A rider on a slow field machine rests both boots on this floor, and stands on it to climb aboard. It closes the gap between two frame rails behind the engine or battery bay.

Requirements:
- The rails are flat-topped steel tubes 40 mm wide, with 220 mm between their facing sides. The floor lies on top of them.
- Measured rearward from one datum, posts on the rails end at 480 mm and another post begins at 860 mm.
- A person of 1,000 N may stand on one boot, about 250 mm long and pointing forward, midway between the rails.
- Wet soil must fall through, and the boot must not slide.
- One floor serves each side of the machine; 120 a year. One shape for both sides is preferred.

Mud has to fall through, so the floor is slotted, and the slots' edges also hold the boot. I laser-cut it from 3 mm S235: 364 mm long, which leaves 10 mm to the front posts and 6 mm to the rear one.

The seven slots run crosswise, 154 mm long and 14 mm wide at 45 mm pitch, so the 31 mm strips between them span the gap in the direction of the load. A boot covers five strips. With the edges welded down, the moment is 1,000 × 220 / 8 = 27.5 N m. Five strips have 5 × 31 × 3² / 6 = 232 mm³, which gives 118 MPa, half of yield.

The width is 255 mm, so the plate laps one rail by 20 mm and the other by 15. Both are enough for a weld, and the same plate fits either side of the machine.

The model, in OpenSCAD:

```openscad
// Foot plate.

$fn = 96;

TRACK_Y = 600;
BODY_IN_Y = 450;
BODY_OUT_Y = 750;
RAIL = [40, 50, 2.5];  // tubes: width, height, wall
POST = [40, 40, 2.5];
INNER_Y = BODY_IN_Y + RAIL[0] / 2;
OUTER_Y = BODY_OUT_Y - RAIL[0] / 2;
DECK_END = 480;
TAIL = 900;

eps = 0.1;

module oblong(x0, y0, x1, y1, r) {
    offset(r) offset(delta = -r)
        translate([x0, y0]) square([x1 - x0, y1 - y0]);
}

module slot(start, end, width) {
    hull() {
        translate(start) circle(d = width);
        translate(end) circle(d = width);
    }
}

module grips() {
    for (x = [540 : 45 : 810])
        slot([x, -70], [x, 70], 14);
}

module foot_plate(t) {
    difference() {
        linear_extrude(t)
            oblong(DECK_END + 10, INNER_Y - TRACK_Y, TAIL - POST[0] - 6, OUTER_Y - TRACK_Y - 5, 5);
        translate([0, 0, -eps])
            linear_extrude(t + 2 * eps)
                grips();
    }
}

foot_plate(3);
```
